What we want here is the conductor of a squirrel-cage rotor, to go with its steel core. z runs from the core's drive-end face toward the fan.

The core is 70 mm long and has 22 closed slots, each of 34 mm², between radii of 22.1 and 32.4 mm. They twist by 15 degrees over the length. All must be filled and connected to each other at both ends.

The finished rotor passes through a stator bore of 67 mm. Past each end of the core 25 mm of length is free. The shaft is pressed in later and has a 25 mm collar against the fan end.

The motor has four poles, and gives 2.52 Nm at 1,400 rpm in a field that turns at 1,500 rpm; a jam asks 3.0 Nm, and allow 13 % more. The rotor is balanced when complete, by taking metal off this part. We make 20,000 rotors a year.

The bars have to fill twisted, closed slots, so they are cast in place. I cast A356 in a die round the stack, bars and end rings in one piece. The slots give the bars their shape; the rings are mine to choose.

With 22 bars and four poles, a ring carries 1 / (2 sin(2π / 22)) = 1.8 times the current of a bar. It would need 1.8 x 34 = 60 mm² to run no harder than the bars. Each ring has about 120 mm², being 10 mm deep, so there is metal to drill away for balance.

At the core the rings reach from 40 to 65.4 mm diameter. That covers the slot ends on both sides, stays 0.8 mm inside the stator's bore and leaves 7.5 mm round the shaft's collar. Both sides taper so that the die lets go.

At rated load the slip of 100 rpm turns 2.52 x 2π x 100 / 60 = 26 W into heat in the cage.

The part in build123d (millimetres):

```python
"""Cage."""

from functools import cache
from build123d import *

BACK = Plane((0, 0, 0), (1, 0, 0), (0, 0, -1))
STACK = 70
SLOTS = 24
BARS = 22
END_RING = 10
SKEW = 360 / SLOTS
CAGE_BORE = 40


def turned(outline):
    with BuildPart() as part:
        with BuildSketch(Plane.XZ):
            Polygon(*outline, align=None)
        revolve(axis=Axis.Z)
    return part.part


def around(shape, count, start=0):
    return [Rot(0, 0, start + k * 360 / count) * shape for k in range(count)]


def join(*features, mode=Mode.ADD):
    """Adds features, or lists of them, to the piece in hand."""
    add([one for feature in features for one in (feature if isinstance(feature, list) else [feature])], mode=mode)


def level(z):
    return Plane.XY.offset(z)


@cache
def rotor_bars():
    """Pear-shaped bars between parallel teeth, skewed by one stator slot."""
    with BuildSketch() as bar:
        with BuildLine():
            outer = CenterArc((30.2, 0), 2.2, -98, 196)
            inner = CenterArc((23.4, 0), 1.3, 98, 164)
            Line(outer @ 1, inner @ 0)
            Line(inner @ 1, outer @ 0)
        make_face()
    return around(Solid.extrude_linear_with_rotation(bar.face(), (0, 0, 0), (0, 0, STACK), SKEW), BARS)


def end_rings():
    """Deep enough to be drilled for balance."""
    end = turned([(CAGE_BORE / 2, 0), (32.7, 0), (32, END_RING), (CAGE_BORE / 2 + 0.7, END_RING)])
    return [level(STACK).location * end, BACK.location * end]


with BuildPart() as part:
    join(rotor_bars(), end_rings())

result = part.part
```
